A depth camera looks out low at the front of an indoor robot, and this part holds it under the bottom plate.

Take the plate's underside and the camera's flat back as datum, with x from the camera's middle. The camera weighs 72 g, is 90 x 25 mm across its face, and has two M3 threads in its back, 45 mm apart and 36 mm below the plate. The plate has two M4 threads at x = ±20, 17 mm behind the camera's back.

Floor sensors on both sides leave the space between x = -43 and +43 free. The floor is 94 mm below the plate; keep 40 mm clear of it. The cover's window leaves only 1.5 mm above and below the camera, so it must not sag or twist. Expect a 30 N tug on its lead during service. We build 50 a year.

Two screw faces at a right angle call for a simple angle, so I cut it from 3 mm aluminium sheet and fold it once. No tool is needed for 50 a year.

The upright leg lies flat on the camera's back and runs 46 mm down, 10 mm past the camera's screws. The foot reaches 26 mm back under the plate, which leaves 9 mm of sheet behind its hole centres. A width of 64 mm keeps 11 mm away from the floor sensors on each side.

The tug bends the leg at the fold: 30 N x 33 mm on a section of 64 x 3 mm gives about 10 MPa, so the camera stays in line with its window. The inside radius equals the sheet's thickness. Holes of 3.4 and 4.5 mm give the M3 and M4 screws a little room to centre the camera.

CAD program (build123d, mm):

```python
"""Camera bracket. Hangs the depth camera from the bottom plate."""

from build123d import *

DEPTH_Z = 58
DEPTH_T = 25
DEPTH_FACE = -282
DEPTH_PITCH = 45  # two M3 in the depth camera's back
PLATE_Z = 94
DEPTH_BRACKET_W, DEPTH_BRACKET_T, DEPTH_BRACKET_SCREWS = 64, 3, [(-20, -240), (20, -240)]
CLEAR = {3: 3.4, 4: 4.5, 5: 5.5, 6: 6.6, 8: 9}  # clearance holes
UP, DOWN, RIGHT, FRONT, BACK = (Rot(*a) for a in [(0, 0, 0), (180, 0, 0), (0, 90, 0), (90, 0, 0), (-90, 0, 0)])  # where a piece's z points
ON = (Align.CENTER, Align.CENTER, Align.MIN)
SIDES = (-1, 1)


def bores(d, depth, places):
    """Holes in the open part, from each place along its z."""
    with Locations(*places):
        Cylinder(d / 2, depth, align=ON, mode=Mode.SUBTRACT)


def folded(t, *corners):
    """Section of sheet along the corners of its middle line: square bends, inside radius t."""
    line = [Vector(*c) for c in corners]
    normals = [Vector(0, 0, 1).cross(b - a).normalized() for a, b in zip(line, line[1:])]
    shifts = [normals[0], *(a + b for a, b in zip(normals, normals[1:])), normals[-1]]
    with BuildSketch() as section:
        with BuildLine():
            Polyline(*[p + n * t / 2 for p, n in zip(line, shifts)], *[p - n * t / 2 for p, n in zip(line, shifts)][::-1], close=True)
        make_face()
        for corner, shift, a, b in zip(line[1:], shifts[1:], normals, normals[1:]):
            inward = shift * (a.cross(b).Z * t / 2)
            fillet(section.vertices().sort_by_distance(corner + inward)[0], t)
            fillet(section.vertices().sort_by_distance(corner - inward)[0], 2 * t)
    return section.sketch


t, lens = DEPTH_BRACKET_T, DEPTH_Z - PLATE_Z
with BuildPart() as bracket:
    extrude(Plane.YZ * folded(t, (t / 2, lens - 10), (t / 2, -t / 2), (26, -t / 2)), DEPTH_BRACKET_W / 2, both=True)
    bores(CLEAR[4], t, [Pos(x, y - DEPTH_FACE - DEPTH_T, -t) for x, y in DEPTH_BRACKET_SCREWS])
    bores(CLEAR[3], t, [Pos(side * DEPTH_PITCH / 2, 0, lens) * BACK for side in SIDES])

result = bracket.part
```
